A robot's shoulder casting has to be joined to the hub of the base joint, but no driver reaches the casting's web once it stands there, so an adapter is fitted to it on the bench and then pulled onto the hub by a V-clamp from outside. Zero is the face where adapter and hub meet: below it the hub has a flange of 100 mm, above it an 80 mm spigot 6 mm high with a 32 mm cable bore; the casting's web lies at 14 mm in a recess of 90 mm, 8 mm deep, with eight M5 threads on 70 mm and a 5 mm dowel on 44 mm that reaches on into the hub. The clamp has flanks of 15°, takes a flange of 100 mm that is 2 mm thick at its edge, and presses with about 40 kN; torque and tilt each reach 210 N m, and the yearly need is 400.

It is a round part with a wedge flange under 40 kN, so I turn it from 7075-T6 and hard anodise it against fretting.

The flange is 100 mm across, 2 mm thick at the edge, and thickens inward at 15° to match the clamp. It meets the hub on a face from 80 to 100 mm. Friction there holds 40 × 0.15 × 45 = 270 N m, against 210, so the dowel only sets the angle.

An 80 mm socket centres the ring on the hub. It is 6.2 mm deep over a 6 mm spigot. The 0.2 mm left over makes sure that the flanges bear and not the floor.

The upper neck is 90 mm, less a sliding fit, and fills the casting's recess. The screws have to go in from the hub's side, before the ring meets the hub. Their heads are sunk 5 mm, flush with the socket's floor, so they do not touch the spigot. That leaves 2.8 mm of metal under each head, in a floor 7.8 mm thick. The dowel's hole is reamed through.

CAD program (OpenSCAD, mm):

```openscad
// Link ring L. The face where it meets the hub lies at z = 15.5, and the casting is toward +z.

$fn = 96;

RUNNING_GAP = 0.5;
EDGE = 0.3;
SLIDE_FIT = 0.04;
CLEAR = 5.5;
HEAD = 8.5;  // ISO 4762
SPIGOT = 2.5;  // length of the pilots
SHIM = 0.2;
RING_SCREWS = 8;
V_ANGLE = 15;

// V-clamp under the seam ring
flange = 100;
rim = 2;  // the flange's thickness at its edge
neck = 90 - SLIDE_FIT;
ring_floor = 8;

bolt = 5;
clamp_rim = 6.5;
hub_seal = 80;
hub_grip = 12;
hub_bore = 32;
screw_circle = 70;
dowel_circle = 44;

// levels
clamp_top = clamp_rim - SPIGOT;
hub_top = clamp_top + bolt + RUNNING_GAP + hub_grip;
split = hub_top - hub_grip / 2;
floor_z = hub_top + SHIM;
top = hub_top + ring_floor;

eps = 0.01;

// The thickness of a V-clamp's flange at that diameter.
function flank(d) = rim + (flange - d) / 2 * tan(V_ANGLE);

// Its socket centres it on the hub, and its floor stays clear of that, so that the flanges bear.
module ring_body() {
    socket = hub_seal / 2;
    bore = hub_bore / 2;
    rotate_extrude($fn = 288)
        polygon([
            [socket, split + EDGE], [socket + EDGE, split],
            [flange / 2 - EDGE, split], [flange / 2, split + EDGE],
            [flange / 2, split + rim],
            [neck / 2, split + flank(neck)],
            [neck / 2, top - EDGE], [neck / 2 - EDGE, top],
            [bore + EDGE, top], [bore, top - EDGE],
            [bore, floor_z + EDGE], [bore + EDGE, floor_z],
            [socket, floor_z]
        ]);
}

module link_screw_hole() {
    translate([0, 0, floor_z - eps]) {
        cylinder(d = CLEAR, h = top - floor_z + 2 * eps);
        cylinder(d = HEAD + 0.5, h = bolt + eps);
    }
}

module dowel_hole() {
    translate([0, 0, floor_z - eps])
        cylinder(d = bolt, h = top - floor_z + 2 * eps);
}

module link_ring() {
    difference() {
        ring_body();

        // Link screws
        for (n = [0 : RING_SCREWS - 1])
            rotate([0, 0, (n + 0.5) * 360 / RING_SCREWS])
                translate([screw_circle / 2, 0, 0])
                    link_screw_hole();

        // Dowel
        translate([dowel_circle / 2, 0, 0])
            dowel_hole();
    }
}

link_ring();
```
